This piece joins a 3 kW servo motor to its machine and holds the front bearing. Datum: the flange face, rearward positive.

- Machine: 176 mm square flange, corners within 230; pilot 114.3 h7, 3 high; four M12 bolts on a 200 circle at 45°, heads behind the flange.
- Motor frame: starts at 20, bore 160, sealed joint. Four tapped M8 holes on a 184 circle, at 30° and every 90° on. Their screws go in from the front and must stay below the face.
- Bearing 80 × 18, from 8 to 26. A retainer, 108 across and reaching from −3 to 8, clamps it with four M5 screws on a 96 circle at 45°, about 8 kN in all. An O-ring 80 × 1.5, round the bearing's front edge, seals the retainer.
- Coil ends begin at 17, between radii 53 and 75. The rotor begins at 30.

Loads: 3.8 kN radial and 980 N axial at the bearing, 64 N m from the frame. Coolant outside. 10,000 a year.

The flange carries everything, so it is 18 mm thick. That is too thick for sound pressure die casting, hence gravity die casting in A356.

Pilot and bearing seat are turned from the same side, so that they run true to each other. A 159.96 mm spigot at the back centres the frame and carries an O-ring groove 1.5 mm deep for a 2 mm cord.

Behind the flange the casting is hollowed to a 6 mm wall with eight ribs. The highest floor under the coil ends lies at 13.5 mm, 3.5 mm clear of them. The bearing hub is 91 mm across and ends at 29, 1 mm before the rotor.

The bearing's shoulder is 3 mm thick. Under clamp and thrust, 9 kN on a 2.5 mm lever, it bends with 6 × 9,000 × 2.5 / (π × 80 × 3²) = 60 MPa.

The M8 heads sit in notches 20 mm wide and 11 mm deep that open to the edge. With an 8 mm head on a 2 mm washer, they end 1 mm below the face.

The part in CadQuery (millimetres):

```python
"""Front bracket."""

import math
import cadquery as cq

POURED_STOCK, FOOT_R = 1.2, 1.5  # stock left on the casting where it is machined; fillet at a spigot's foot and in the corners of the cast bore
DRAFT = 1.5  # outside walls and screw bosses
CORE_DRAFT = 3  # ribs
LEAD = 0.5  # lead-in chamfer
EDGE_BREAK = 0.4  # chamfer on cut edges that a hand meets
PLAY = 0.04  # on the diameter of a spigot
PITCH = {2.5: 0.45, 3: 0.5, 4: 0.7, 5: 0.8, 8: 1.25}  # ISO 261 coarse threads
CLEAR = {2.5: 2.9, 3: 3.4, 4: 4.5, 5: 5.5, 8: 9}  # ISO 273 medium holes
FLANGE, FLANGE_CORNER_D, FLANGE_T, FLANGE_EDGE_R = 176, 230, 18, 5
PILOT_D, PILOT_H = 114.3, 3
MOUNT_PCD, MOUNT_HOLE = 200, 13.5
TIE = 8
TIE_PCD = 184
TIE_ANGLE = 30
NOTCH_W, NOTCH_DEPTH = 20, 11
FRONT_WALL, FRONT_STEP_Z, FRONT_STEP_D, FRONT_ROOM_D = 6, 13.5, 119, 152
FRONT_HUB_D, FRONT_HUB_Z, FRONT_LIP_D, RIB = 91, 29, 72, 4
SPIGOT_L = 7.5
GROOVE_AT = 2.4
GROOVE_W = 2.65
GROOVE_DEPTH = 1.5
FRAME_Z = 20
PAD_HALF, RECESS_R, PAD_EDGE_R = 57, 89, 2  # the corners are cut back for the key of the mounting bolts
FRAME_FRONT_BORE = 160
RETAINER_D = 108
RETAINER_SCREW = 5
RETAINER_PCD = 96
RETAINER_THREAD = 12.5
CLAMP_GAP = 0.25  # the retainer stays off the bracket, so that its screws clamp the bearing's outer ring
FACE_GROOVE_W = 2.1
FACE_GROOVE_DEPTH = 1.2
FRONT_BEARING, FRONT_BEARING_Z = (40, 80, 18), 8  # 6208, locates the rotor; the retainer clamps its outer ring against a 3 mm shoulder, so that it can't creep
FRONT_SHOULDER_Z = FRONT_BEARING_Z + FRONT_BEARING[2]
RECESS_Z = FRONT_BEARING_Z + CLAMP_GAP


def polar(r, angle):
    return r * math.cos(math.radians(angle)), r * math.sin(math.radians(angle))


def circle_of(pcd, count, first=0):
    return [polar(pcd / 2, first + k * 360 / count) for k in range(count)]


def lean(height, angle):
    return height * math.tan(math.radians(angle))


TIE_HOLES = circle_of(TIE_PCD, 4, TIE_ANGLE)
MOUNT_HOLES = circle_of(MOUNT_PCD, 4, 45)
RETAINER_HOLES = circle_of(RETAINER_PCD, 4, 45)


def turned(points):
    """Solid turned about Z from a half section through (r, z); a third number rounds that corner."""
    outline = [p[:2] for p in points]
    sketch = cq.Sketch().polygon([*outline, outline[0]])
    for r, z, radius in (p for p in points if len(p) == 3):
        sketch = sketch.vertices(cq.selectors.NearestToPointSelector((r, z, 0))).fillet(radius).reset()
    return cq.Workplane("XZ").placeSketch(sketch).revolve(360, (0, 0, 0), (0, 1, 0))


def drill_depth(d, thread):
    """Depth of the tap drill's full diameter under a thread of that length."""
    return thread + 2 * PITCH[d]


def tap_drill(d):
    return round(d - PITCH[d], 1 if d > 3 else 2)


def tapped(d, thread):
    """A blind tapped hole up from z = 0, with the drill's point."""
    r, depth = tap_drill(d) / 2, drill_depth(d, thread)
    return turned([(0, 0), (d / 2, 0), (d / 2, thread), (r, thread), (r, depth), (0, depth + lean(r, 20))])


def boss(d, height, draft=DRAFT):
    """A drafted boss on z = 0, d across at its top."""
    return cq.Workplane(obj=cq.Solid.makeCone(d / 2 + lean(height, draft), d / 2, height))


def rib(inner, outer, height, width=RIB):
    """A drafted rib along X on z = 0."""
    foot = width / 2 + lean(height, CORE_DRAFT)
    return (
        cq.Workplane("YZ", origin=(inner, 0, 0))
        .polyline([(-foot, 0), (foot, 0), (width / 2, height), (-width / 2, height)])
        .close()
        .extrude(outer - inner)
    )


def body_outline():
    """Outline of the frame without its grooves, which both brackets follow."""
    return (
        cq.Sketch()
        .circle(RECESS_R)
        .rect(FLANGE - 20, FLANGE - 20, mode="i")
        .rect(FLANGE, 2 * PAD_HALF)
        .rect(2 * PAD_HALF, FLANGE)
        .clean()
        .vertices()
        .fillet(PAD_EDGE_R)
        .reset()
    )


def spigot_line(bore, face, way):
    """Turned line (r, z) of a bracket's spigot from its joint face to its end, without the O-ring groove."""
    r = (bore - PLAY) / 2
    return [(r, face), (r, face + way * (SPIGOT_L - LEAD)), (r - LEAD, face + way * SPIGOT_L)]


def groove(bore, face, way):
    """The O-ring groove in a spigot."""
    near, far, root = face + way * GROOVE_AT, face + way * (GROOVE_AT + GROOVE_W), bore / 2 - GROOVE_DEPTH
    return turned([(root, near), (bore / 2, near), (bore / 2, far), (root, far)])


FRONT_FACE_LINE = [(FLANGE_CORNER_D / 2 + 1, 0), (PILOT_D / 2, 0), (PILOT_D / 2, LEAD - PILOT_H), (PILOT_D / 2 - LEAD, -PILOT_H)]
FRONT_BORE_LINE = [
    (RETAINER_D / 2 + LEAD, -PILOT_H), (RETAINER_D / 2, LEAD - PILOT_H), (RETAINER_D / 2, RECESS_Z),
    (FRONT_BEARING[1] / 2 + FACE_GROOVE_W, RECESS_Z), (FRONT_BEARING[1] / 2 + FACE_GROOVE_W, FRONT_BEARING_Z + FACE_GROOVE_DEPTH),
    (FRONT_BEARING[1] / 2 + 0.3, FRONT_BEARING_Z + FACE_GROOVE_DEPTH), (FRONT_BEARING[1] / 2, FRONT_BEARING_Z + FACE_GROOVE_DEPTH + 0.3),
    (FRONT_BEARING[1] / 2, FRONT_SHOULDER_Z), (FRONT_LIP_D / 2 - 1, FRONT_SHOULDER_Z),
]


def cast_spigot(r, face, end):
    """A drafted spigot, r at its end, that grows from a cast face with a fillet."""
    way = math.copysign(1, end - face)
    return turned([(0, face - way * LEAD), (r + 2.2, face - way * LEAD), (r + 2.2, face), (r + 0.2, face, FOOT_R), (r, end), (0, end)])


def front_casting():
    """The front bracket as it leaves the die, which parts at the back of the flange."""
    stock = POURED_STOCK
    room, step, hub, nose = FRONT_ROOM_D / 2, FRONT_STEP_D / 2, FRONT_HUB_D / 2, -PILOT_H - stock
    recess, seat, lip = RETAINER_D / 2 - stock, FRONT_BEARING[1] / 2 - stock, FRONT_LIP_D / 2
    plan = (
        cq.Sketch()
        .rect(FLANGE, FLANGE)
        .circle(FLANGE_CORNER_D / 2, mode="i")
        .vertices()
        .fillet(FLANGE_EDGE_R)
        .reset()
    )
    flange = (
        cq.Workplane("XY")
        .placeSketch(plan)
        .extrude(FLANGE_T + stock, taper=DRAFT)
        .rotate((0, 0, 0), (1, 0, 0), 180)
        .translate((0, 0, FLANGE_T))
    )
    frame_side = (
        cq.Workplane("XY", origin=(0, 0, FLANGE_T))
        .placeSketch(body_outline())
        .extrude(FRAME_Z + stock - FLANGE_T, taper=DRAFT)
    )
    part = (
        flange.union(frame_side)
        .union(cast_spigot(PILOT_D / 2 + stock, -stock, nose))
        .union(cast_spigot(FRAME_FRONT_BORE / 2 + stock, FRAME_Z + stock, FRAME_Z + SPIGOT_L + stock))
        .union(cq.Workplane("XY", origin=(0, 0, FRAME_Z)).circle(hub + 1).extrude(FRONT_HUB_Z - FRAME_Z))
    )

    # room for the coil ends, ribs and screw bosses
    part = part.cut(turned([(room + 0.1, FRONT_HUB_Z + 1), (room - 0.7, FRONT_WALL, 3), (step + 0.5, FRONT_WALL, 2), (step, FRONT_STEP_Z, 2),
                            (hub + 0.7, FRONT_STEP_Z, 2), (hub, FRONT_HUB_Z + 1)]))
    one_rib = rib(step - 2, room + 1, FRONT_STEP_Z - FRONT_WALL + 0.5).translate((0, 0, FRONT_WALL - 1))
    for k in range(8):
        part = part.union(one_rib.rotate((0, 0, 0), (0, 0, 1), 45 * k))
    screw_boss = boss(9.2, FRONT_HUB_Z - FRONT_STEP_Z + 1)
    for x, y in RETAINER_HOLES:
        part = part.union(screw_boss.translate((x, y, FRONT_STEP_Z - 1)))
    part = part.cut(turned([(0, nose), (recess + 0.2, nose), (recess - 0.2, RECESS_Z - stock, FOOT_R), (seat + 0.25, RECESS_Z - stock),
                            (seat - 0.25, FRONT_SHOULDER_Z - stock, FOOT_R), (lip + 0.1, FRONT_SHOULDER_Z - stock), (lip - 0.1, FRONT_HUB_Z), (0, FRONT_HUB_Z)]))

    # U-shaped screw pockets that open outward
    x, y = TIE_HOLES[0]
    pocket = (
        cq.Workplane("XY", origin=(x + NOTCH_W / 2, y, -stock))
        .slot2D(2 * NOTCH_W, NOTCH_W)
        .extrude(NOTCH_DEPTH + stock, taper=2)
    )
    for k in range(4):
        part = part.cut(pocket.rotate((0, 0, 0), (0, 0, 1), 90 * k))
    mount_core = cq.Workplane(obj=cq.Solid.makeCone(MOUNT_HOLE / 2 - 1, MOUNT_HOLE / 2 - 1.7, FLANGE_T + stock))
    for x, y in MOUNT_HOLES:
        part = part.cut(mount_core.translate((x, y, -stock)))
    return part


def flange_rim(bracket):
    """Outline of the flange face, with its four notches."""
    return bracket.faces("|Z").faces(cq.selectors.NearestToPointSelector((0, 0, 0))).val().outerWire()


def make_front_bracket():
    far = FLANGE_CORNER_D / 2 + 1
    part = (
        front_casting()
        .cut(turned([*FRONT_FACE_LINE, *FRONT_BORE_LINE, (0, FRONT_SHOULDER_Z), (0, -2 * PILOT_H), (far, -2 * PILOT_H)]))
        .cut(turned([(far, FRAME_Z), *spigot_line(FRAME_FRONT_BORE, FRAME_Z, 1), (FRONT_STEP_D / 2, FRAME_Z + SPIGOT_L), (FRONT_STEP_D / 2, FRONT_HUB_Z), (far, FRONT_HUB_Z)]))
        .cut(groove(FRAME_FRONT_BORE, FRAME_Z, 1))
    )
    part = part.newObject(flange_rim(part).Edges()).chamfer(EDGE_BREAK)
    part = (
        part.copyWorkplane(cq.Workplane("YX"))
        .pushPoints(MOUNT_HOLES)
        .cskHole(MOUNT_HOLE, MOUNT_HOLE + 2 * EDGE_BREAK, 90)
        .copyWorkplane(cq.Workplane("XY", origin=(0, 0, FRONT_HUB_Z)))
        .pushPoints(TIE_HOLES)
        .hole(CLEAR[TIE])
    )
    retainer_hole = tapped(RETAINER_SCREW, RETAINER_THREAD)
    for x, y in RETAINER_HOLES:
        part = part.cut(retainer_hole.translate((x, y, RECESS_Z)))
    return part


result = make_front_bracket()
```
